- Closes a service window in a robot's hollow aluminium forearm, and holds the air hose and signal cable that run inside.
- Datum: the window's centre. The window is an oval, 68 mm along the arm and 28 mm across, in a flat strip 50 mm wide.
- Two M5 threads in the strip, 46 mm to either side of the centre along the arm.
- A rubber gasket 1 mm thick lies between.
- The lines' clamp hangs inside from the centre, on an M8 stud with 10 mm of thread under its hexagon. 9 mm of it goes into the cover, and the hexagon stays 1 mm off.
- Load: under 20 N from the lines as the arm swings.
- Dust and splashes, IP54. The stud must not stick out on the outside.
- 1,200 a year.

Thickness is settled by the stud, since the load is trivial. A plate of 9.53 mm takes the 9 mm of M8 thread that goes in, and the stud ends 0.53 mm below the outside. Screwed home against its hexagon, it would stick out by 0.47 mm, so it is stopped about 1 mm short, where the clamp's ring lines up with the arm, and the locking compound holds it there. Thinner sheet would let the stud poke out or need a welded nut.

The plate is aluminium 6061-T6, like the arm in its expansion and light on a moving part. It is laser-cut, and the two screw holes and the M8 thread are drilled afterwards. The M8 hole goes right through, so its thread must be sealed with locking compound.

The outline is 112 x 48 mm with 14 mm corners. That laps the window by 10 mm at the sides and 22 mm at the ends, where the screws need room, and stays 1 mm inside the strip's edges. Two screws are enough because the thick plate presses the gasket evenly between them.

The part in OpenSCAD (millimetres):

```openscad
// Hatch cover.

$fn = 96;

eps = 0.01;

CLEARANCE = 5.5;  // M5
TAPPED = 8;  // M8, at the thread's major diameter

SPINE_WIDTH = 50;
HATCH_SCREWS = [[-46, 0], [46, 0]];  // at the ends of the window, where the stress is least

HATCH_T = 9.53;
HATCH_RIM = [112, SPINE_WIDTH - 2, 14];  // width, height, corner radius

module centred(width, height, r) {
    offset(r = r)
        square([width - 2 * r, height - 2 * r], center = true);
}

module drilled(d) {
    translate([0, 0, -eps])
        cylinder(d = d, h = HATCH_T + 2 * eps);
}

difference() {
    linear_extrude(height = HATCH_T)
        centred(HATCH_RIM[0], HATCH_RIM[1], HATCH_RIM[2]);

    for (spot = HATCH_SCREWS)
        translate(spot)
            drilled(CLEARANCE);

    drilled(TAPPED);
}
```
